A drone's battery holds two pouch cells, stacked flat in a plastic case. Something must keep the stack from rattling in flight without squeezing it as it ages.

- The upper cell is 32 mm wide and 60 mm long; its long edges are rounded by 1.5 mm.
- Between it and the case's lid are 1.55 mm, left free because the pouches swell, most of all in the middle.
- Two of these parts go in each battery, placed by hand before the lid is welded on.
- They must not shift, nor have any hard edge that could hurt a pouch.
- 120,000 a year.

Only something soft can hold the cells now and still give way later, so this is a strip of self-adhesive foam, cut from the roll on a steel-rule die.

It is 2 mm thick in a gap of 1.55 mm. The lid presses it by 0.45 mm, a little under a quarter, which is enough to stop rattling.

The strip measures 26 x 6 mm. It lies across the cell, one near each end, where the pouch swells least; the middle stays free. At 26 mm it keeps to the flat of the cell, which is 29 mm wide between the rounded edges. The corners have a 1.5 mm radius, so they don't lift when the strip is pressed on.

The part in OpenSCAD (millimetres):

```openscad
// Cell cushion. Lies across an end of the upper cell, where it swells least.

$fn = 96;

cushion = [26, 6, 2];
tape_r = 1.5;

module oblong(wide, long, radius) {
    offset(r = radius)
        square([wide - 2 * radius, long - 2 * radius], center = true);
}

linear_extrude(height = cushion[2])
    oblong(cushion[0], cushion[1], tape_r);
```
